Hollow pivot on one side of a robot's swivelling head. It plugs in from outside and must come out again for service.

Datum: on the pivot axis, 7 inside the floor of the belt channel in the fork's cheek; z outward, mm.
- Cheek: recess 59 across with its floor at z = −4, then a 40 bore to z = −10; six M3 threads on a 50 circle.
- Head: a bearing 40 × 52 × 7 from z = −23 to −16 slides onto this part. A lip seal for a 40 shaft runs from −16 to −11.
- Knocks on the tool load that bearing with up to 800 N.
- Inside turns a 15 mm shaft at about 6,100 rpm. Its gear, with a shim, ends at z = −14, and its pulley, with a shim, begins at z = 5. The gear's hub turns inside this part from z = −23 on, and sweeps 32 across with its clamp screw. It needs bearings and a 15 × 21 × 3 seal between grease and belts.
- Belts pull the shaft with 100 N at z = 18.
- 400 a year.

A lip seal runs on the outside, so the surface must be hard and smooth. I turn the part from C45, harden the seal's track, and grind the journal and both bearing seats.

The journal is 39.98 mm across and slides into cheek and head bearing. A taper of 0.6 × 1.5 mm at its end opens the seal's lip. With 800 N on the bearing, the bending stress in the tube stays under 3 MPa.

The shaft's bearings have only 19 mm, from z = −14 to 5. The larger one, 15 × 28 × 7, sits at the outer end, close to the belts. A 15 × 24 × 5 sits at the gear, 13 mm away between middles, and the seal lies between them in a 21 mm bore. The outer bearing takes 100 × (13 + 16.5) / 13 = 227 N.

The flange, 58 mm across and 4 mm thick, lies on the floor of the cheek's recess. Two M3 threads in it push the trunnion out for service.

The model, in FreeCAD:

```python
"""Trunnion."""

import math
import FreeCAD as App
import Part
from FreeCAD import Vector

ORIGIN, Z = Vector(0, 0, 0), Vector(0, 0, 1)


def spaced(count, first=0.0):
    return tuple(first + 360 * k / count for k in range(count))


def polar(radius, angle, z=0.0):
    return Vector(radius * math.cos(math.radians(angle)), radius * math.sin(math.radians(angle)), z)


CLEARANCE = {3: 3.4, 4: 4.5, 5: 5.5, 6: 6.6, 8: 9, 10: 11, 16: 17.5}
BEARINGS = {"MR128": (8, 12, 3.5), "688": (8, 16, 5), "6702": (15, 21, 4), "6802": (15, 24, 5), "6806": (30, 42, 7), "6808": (40, 52, 7), "6902": (15, 28, 7)}
HOUSING = {number: (outside - 0.012, width) for number, (_, outside, width) in BEARINGS.items()}  # bore and depth of an N7 seat
WRIST_SEALS = {"Shaft seal 8": (8, 12, 3), "Hollow shaft seal": (15, 21, 3), "Middle tube seal": (15, 26, 7), "Head seal": (40, 52, 5)}
SHAFT_PLAY = 0.02
PULLEY_FACE = 7
PULLEY_LENGTH = 15.5
GEAR_END = 26
CHEEK_BELTS_Y = -55.5  # where the teeth of the shaft's pulley begin, as y from the head's middle; the datum is at CHEEK_FLOOR
HOLLOW_SHAFT_END = PULLEY_FACE - CHEEK_BELTS_Y
SHIM = 1
CHEEK_FLOOR = -41
BLOCK_BOTTOM = GEAR_END + SHIM + CHEEK_FLOOR
TRUNNION_FLANGE, TRUNNION_FLANGE_THICK = 58, 4
HEAD_SIDE = -30
HEAD_BEARING_Y = HEAD_SIDE + WRIST_SEALS["Head seal"][2]
TRUNNION_END, TRUNNION_LEAD = CHEEK_FLOOR - HEAD_BEARING_Y - BEARINGS["6808"][2], (0.6, 1.5)  # the taper opens the seal's lip
TRUNNION_NOSE, TRUNNION_TOP = 36, HOLLOW_SHAFT_END - PULLEY_LENGTH - SHIM + CHEEK_FLOOR
TRUNNION_SHOULDER = TRUNNION_TOP - BEARINGS["6902"][2]
TRUNNION_SEATS = [(HOUSING["6802"][0], BLOCK_BOTTOM, BLOCK_BOTTOM + 5), (HOUSING["6902"][0], TRUNNION_SHOULDER, TRUNNION_TOP)]

# steps of (diameter, from, to) outside and inside, and the chamfer of the edges
TRUNNION_OUTSIDE = [(40 - SHAFT_PLAY, TRUNNION_END, -TRUNNION_FLANGE_THICK), (TRUNNION_FLANGE, -TRUNNION_FLANGE_THICK, 0), (TRUNNION_NOSE, 0, TRUNNION_TOP)]
TRUNNION_INSIDE = [(34, TRUNNION_END, BLOCK_BOTTOM), TRUNNION_SEATS[0], (WRIST_SEALS["Hollow shaft seal"][1], BLOCK_BOTTOM + 5, TRUNNION_SHOULDER), TRUNNION_SEATS[1]]
TRUNNION_EDGE = 0.3


def revolved(profile):
    """A solid of revolution from points (radius, height)."""
    points = [Vector(r, 0, h) for r, h in profile]
    return Part.Face(Part.makePolygon(points + points[:1])).revolve(ORIGIN, Z, 360)


def lathe_profile(outside, inside, edge):
    """The half section of a turned shape as (radius, z), with its outer corners chamfered."""
    points = [Vector(d / 2, z, 0) for d, a, b in outside for z in (a, b)] + [Vector(d / 2, z, 0) for d, a, b in inside[::-1] for z in (b, a)]
    profile = []
    for before, here, after in zip(points[-1:] + points, points, points[1:] + points[:1]):
        back, on = before - here, after - here
        if on.cross(back).z > 0 and min(back.Length, on.Length) > 1.5 * edge:
            profile += [here + back * (edge / back.Length), here + on * (edge / on.Length)]
        else:
            profile.append(here)
    return [(p.x, p.y) for p in profile]


def trunnion_profile():
    _, (radius, _), *rest = lathe_profile(TRUNNION_OUTSIDE, TRUNNION_INSIDE, TRUNNION_EDGE)
    return [(radius - TRUNNION_LEAD[0], TRUNNION_END), (radius, TRUNNION_END + TRUNNION_LEAD[1]), *rest]


def flange_holes(d, angles):
    """Holes through the flange, on its 50 mm pitch circle."""
    return [Part.makeCylinder(d / 2, TRUNNION_FLANGE_THICK + 2, polar(50 / 2, a, -TRUNNION_FLANGE_THICK - 1), Z) for a in angles]


TRUNNION_CUTS = flange_holes(CLEARANCE[3], spaced(6, 30)) + flange_holes(3, spaced(2))  # two threads to jack it out

trunnion = revolved(trunnion_profile()).cut(TRUNNION_CUTS)

result = trunnion
Part.show(result)
```
